We need 400,000 of these a year: the bracket that holds one motor and one rotor shaft of a small quadcopter in mesh. Measure from the rotor axis, at the face of the lower shell's seats; x points outward, z up.

- Motor: 8.5 mm can, 20 mm long, shaft down with a 3.5 mm pinion pressed on, axis at x = -10.95, lower face at z = -1.5. It runs at up to 42,000 rpm and must be cooled and replaceable.
- Two bushes for the 1.95 mm rotor shaft, 3.5 mm outside and 3 mm long, on the rotor axis; outer ends at z = -2.9 and 18.5.
- Shell seats at (-15.8, ±7.5) and (14.7, 0), each with a 1.4 mm screw; the upper shell leaves a 1.0 mm gap. The outer seat lies in a 3.7 mm pocket.
- Shell ribs stand at radius 13.1.
- A cover with a 6.5 mm hole needs support and centring at z = 12.5.
- The gear's hub turns below z = -3.1.

Loads: 0.6 N of lift, 7 N mm of torque.

The gear centres decide this part, so one moulding carries both axes and the shells can't disturb the 10.95 mm. Nylon takes the press fits and the motor's warmth.

A 1 mm deck fills the gap between the shells. It is an open ring, 26 mm across, with three spokes and three screw ears, to save mass.

The motor stands in a sleeve on a pierced floor. Four ribs grip the can with 0.1 mm of interference on the diameter. The gaps between them are only 0.15 to 0.25 mm deep and end on the floor, so hardly any air moves there. Heat still crosses them: 0.2 mm of air and 0.8 mm of nylon resist it with 0.007 + 0.003 = 0.01 m²K/W, against 0.02 to 0.05 from a surface to the air around it. So the motor gives off its heat through the sleeve as well as from the upper 10 mm of its can, which stand clear. Whether this cools it enough is still open: measure the can in hover until the battery is empty, against the motor maker's limit. The motor can be pulled out upward, as its pinion passes the floor's 4.6 mm hole.

The tower takes both bushes in 3.44 mm seats. Each bush stops on a shoulder and stands 0.4 mm out, so the rotating parts rub on bronze and not on nylon. The 2.9 mm bore between them clears the shaft and is formed by two pins that meet half-way.

Three gussets stiffen the tower. Steps on them at z = 12.5 carry the cover and centre its hole.

CAD program (CadQuery, mm):

```python
"""Motor carrier. Here z = 0 is the seam between the shells, 3.5 mm above the face of the lower shell's seats."""

import math
import cadquery as cq

SHAFT_SQUARE = 180
REACH = SHAFT_SQUARE / math.sqrt(2)
CASE_WALL = 1
RIB_DRAFT = 0.6
PLAY = 0.1
PRESS = 0.06
RIB_PRESS = 0.1
LEAD_IN = 0.3
CLEAR_D = 1.6
BOSS_D = 2.8
NOSE_U = 142
EAR_SCREW = (111.5, 7.5)
MODULE = 0.3
PINION_TEETH = 9
GEAR_TEETH = 64
MOTOR_OFFSET = MODULE * (PINION_TEETH + GEAR_TEETH) / 2
MOTOR_D = 8.5
MOTOR_FOOT = -5
BUSH_D = 3.5
BUSH_LONG = 3
BUSH_OUT = 0.4
CARRIER_FOOT, CARRIER_DECK, CARRIER_T, CARRIER_R = -6, -3.5, 1, 13
TOWER_D, TOWER_TOP, TOWER_BORE, NOSE_EAR_D = 4.9, 14.6, 2.9, 3.4
SLEEVE_D, SLEEVE_BORE, SLEEVE_TOP = 10.4, 9, 5
GUSSET_ANGLES = (-120, 0, 120)
COVER_TOP = 10
COVER_HOLE_D = 6.5
COVER_UNDER = COVER_TOP - CASE_WALL


def level(z):
    return cq.Workplane("XY", origin=(0, 0, z))


def both(x, y):
    return [(x, y), (x, -y)]


def pillar(place, d, start, end, taper=RIB_DRAFT):
    """A round boss, peg or hole with draft: d across at its end, and wider toward its start."""
    height = abs(end - start)
    foot = d / 2 + height * math.tan(math.radians(taper))
    cone = cq.Solid.makeCone(foot, d / 2, height, cq.Vector(*place, start), cq.Vector(0, 0, end - start))
    return cq.Workplane(obj=cone)


def block(xs, ys, start, end, taper=RIB_DRAFT):
    """A rib or pad with draft: it spans xs and ys at its start, and narrows toward its end."""
    return (
        level(start)
        .center(sum(xs) / 2, sum(ys) / 2)
        .rect(abs(xs[1] - xs[0]), abs(ys[1] - ys[0]))
        .extrude(end - start, taper=taper)
    )


def about(middle, size):
    return middle - size / 2, middle + size / 2


def turned(points):
    """A solid of revolution about z, from the corners of its half section (radius, height)."""
    return cq.Workplane("XZ").polyline(points).close().revolve(360, (0, 0, 0), (0, 1, 0))


def arm(start, end, width):
    """A round-ended arm of the deck, from one centre to another."""
    dx, dy = end[0] - start[0], end[1] - start[1]
    return (
        level(CARRIER_DECK)
        .center((start[0] + end[0]) / 2, (start[1] + end[1]) / 2)
        .slot2D(math.hypot(dx, dy) + width, width, math.degrees(math.atan2(dy, dx)))
        .extrude(CARRIER_T)
    )


def carrier_ears():
    """Where three of the shell's screws clamp the carrier: two toward the arm, one at the nose."""
    return [*both(EAR_SCREW[0] - REACH, EAR_SCREW[1]), (NOSE_U - REACH, 0)]


deck, motor = CARRIER_DECK + CARRIER_T, (-MOTOR_OFFSET, 0)
seat = (BUSH_D - PRESS) / 2

carrier = level(CARRIER_DECK).circle(CARRIER_R).circle(CARRIER_R - 1.4).extrude(CARRIER_T)
spoke = level(CARRIER_DECK).center(CARRIER_R / 2 - 0.3, 0).rect(CARRIER_R - 0.6, 1.4).extrude(CARRIER_T)
for angle in GUSSET_ANGLES:
    carrier = carrier.union(spoke.rotate((0, 0, 0), (0, 0, 1), angle))
carrier = carrier.union(level(CARRIER_DECK).center(-MOTOR_OFFSET / 2, 0).rect(MOTOR_OFFSET, 3.4).extrude(CARRIER_T))
*inner, nose = carrier_ears()
for ear in inner:
    carrier = carrier.union(arm(motor, ear, BOSS_D + 1))
carrier = carrier.union(arm((2 * CARRIER_R - nose[0], 0), nose, NOSE_EAR_D))
carrier = carrier.cut(level(CARRIER_DECK).pushPoints(carrier_ears()).circle(CLEAR_D / 2).extrude(CARRIER_T))

middle = CARRIER_DECK + CARRIER_T / 2
carrier = (
    carrier
    .union(pillar((0, 0), TOWER_D, middle, TOWER_TOP))
    .union(pillar((0, 0), TOWER_D + 0.3, middle, CARRIER_FOOT))
    .union(pillar(motor, SLEEVE_D, middle, SLEEVE_TOP))
    .union(pillar(motor, SLEEVE_D + 0.1, middle, CARRIER_FOOT))
    .union(block((-MOTOR_OFFSET, 0), about(0, 1), deck, SLEEVE_TOP))
)

# gussets, on whose steps the pod cover lies and is centred
step = COVER_HOLE_D / 2 - 2 * PLAY
gusset = block((0, 7), about(0, 1.1), deck, COVER_TOP).cut(
    cq.Workplane("XZ")
    .polyline([(6.8, deck), (8, deck), (8, COVER_TOP), (step - 0.2, COVER_TOP), (step, COVER_UNDER), (step + 1.2, COVER_UNDER)])
    .close()
    .extrude(1, both=True)
)
for angle in GUSSET_ANGLES:
    carrier = carrier.union(gusset.rotate((0, 0, 0), (0, 0, 1), angle))

carrier = carrier.cut(pillar(motor, SLEEVE_BORE - 0.2, SLEEVE_TOP, MOTOR_FOOT))
carrier = carrier.cut(pillar(motor, 4.6, MOTOR_FOOT + 1, CARRIER_FOOT - 1))

# four ribs grip the motor's can
grip = (MOTOR_D - RIB_PRESS) / 2
cross = block(about(0, 12), about(0, 1.6), MOTOR_FOOT - 1, SLEEVE_TOP).union(
    block(about(0, 1.6), about(0, 12), MOTOR_FOOT - 1, SLEEVE_TOP)
)
ribs = turned([
    (grip, MOTOR_FOOT - 0.2), (SLEEVE_BORE / 2 + 0.2, MOTOR_FOOT - 0.2), (SLEEVE_BORE / 2 + 0.2, SLEEVE_TOP - 0.2),
    (SLEEVE_BORE / 2, SLEEVE_TOP - 0.2), (grip, SLEEVE_TOP - 1.2),
]).intersect(cross)
carrier = carrier.union(ribs.rotate((0, 0, 0), (0, 0, 1), 45).translate((-MOTOR_OFFSET, 0, 0)))

# each bush stops on a shoulder
low, high, middle = CARRIER_FOOT + BUSH_LONG - BUSH_OUT, TOWER_TOP - BUSH_LONG + BUSH_OUT, (CARRIER_FOOT + TOWER_TOP) / 2
carrier = carrier.cut(turned([
    (0, CARRIER_FOOT), (seat + 0.12, CARRIER_FOOT), (seat, CARRIER_FOOT + LEAD_IN), (seat, low), (TOWER_BORE / 2 + 0.1, low),
    (TOWER_BORE / 2, middle), (TOWER_BORE / 2 + 0.1, high), (seat, high), (seat, TOWER_TOP - LEAD_IN),
    (seat + 0.12, TOWER_TOP), (0, TOWER_TOP),
]))

result = carrier
```
